On top of a spraying drone, this part holds two battery packs side by side, each 205 x 92 x 57 mm and 2.35 kg, on 2 mm foam pads. Measured from the tray's centre, it fixes to the roof plate by M4 screws at ±110.5 mm lengthwise and ±84 mm across, on 3 mm spacers. Two 7 mm rods, 192 mm long and tapped M4 at both ends, cross it at ±109.5 mm, 38 mm above its underside. A 25 mm strap goes round each pack lengthwise, and the pack leads leave at one end, 50 mm above the underside. At full thrust with an empty tank the packs press down with 141 N. The drone is hosed down daily, and 100 trays are needed a year.

Both packs must stay put, keep cool and lift out quickly. A channel does this with two bends: 1.2 mm 5052 sheet, cut by laser and folded up along both long sides at a 1.5 mm inside radius. At 100 a year it needs no tool of its own.

The sides stand 192 mm apart inside. The packs sit 96 mm between centres, which leaves 4 mm between them and 2 mm at each side. The sides are 48 mm high, enough to take the rods at 38 mm. The ends stay open for the leads, and the rods close them against a sliding pack.

Slots of 3.5 x 27 mm just beyond the packs' ends pass the straps under the floor. Six windows of 52 x 58 mm save about 57 g. Four slots in each side let air reach the packs.

The part in CadQuery (millimetres):

```python
"""Battery tray."""

import cadquery as cq

CLEAR = {3: 3.4, 4: 4.5, 5: 5.5}  # clearance holes
PACK_L = 205
PACK_Y = 48
TRAY_L = 237
TRAY_W = 192
TRAY_H = 48
TRAY_T = 1.2
TRAY_BEND = 1.5
TRAY_SCREW_X, TRAY_SCREW_Y = 110.5, 84
TRAY_VENT, TRAY_VENT_PITCH, TRAY_VENT_Z = (34, 16), 46, 26
TRAY_WINDOW, TRAY_WINDOW_PITCH = (52, 58), 62  # under the packs
ROD_X = 109.5
ROD_Z = 38
STRAP_SLOT = (3.5, 27)
SIDES = (1, -1)

TRAY_SCREWS = [(s * TRAY_SCREW_X, t * TRAY_SCREW_Y) for s in SIDES for t in SIDES]

inner = (
    cq.Workplane("XY", origin=(0, 0, TRAY_T))
    .box(TRAY_L, TRAY_W, TRAY_H, centered=(True, True, False))
    .edges("|X and <Z")
    .fillet(TRAY_BEND)
)
tray = (
    cq.Workplane("XY")
    .box(TRAY_L, TRAY_W + 2 * TRAY_T, TRAY_H, centered=(True, True, False))
    .edges("|X and <Z")
    .fillet(TRAY_BEND + TRAY_T)
    .cut(inner)
    .edges("|Y and >Z")
    .fillet(6)
)

vents = (
    cq.Workplane("XZ", origin=(0, 0, TRAY_VENT_Z))
    .rarray(TRAY_VENT_PITCH, 1, 4, 1)
    .slot2D(*TRAY_VENT)
    .extrude(TRAY_W, both=True)
)
rods = (
    cq.Workplane("XZ")
    .pushPoints([(s * ROD_X, ROD_Z) for s in SIDES])
    .circle(CLEAR[4] / 2)
    .extrude(TRAY_W, both=True)
)
screws = cq.Workplane("XY").pushPoints(TRAY_SCREWS).circle(CLEAR[4] / 2).extrude(TRAY_T)
straps = (
    cq.Workplane("XY")
    .pushPoints([(s * (PACK_L + STRAP_SLOT[0]) / 2, t * PACK_Y) for s in SIDES for t in SIDES])
    .rect(*STRAP_SLOT)
    .extrude(TRAY_T)
    .edges("|Z")
    .fillet(0.8)
)
windows = (
    cq.Workplane("XY")
    .rarray(TRAY_WINDOW_PITCH, 2 * PACK_Y, 3, 2)
    .rect(*TRAY_WINDOW)
    .extrude(TRAY_T)
    .edges("|Z")
    .fillet(8)
)

result = tray.cut(vents).cut(rods).cut(screws).cut(straps).cut(windows)
```
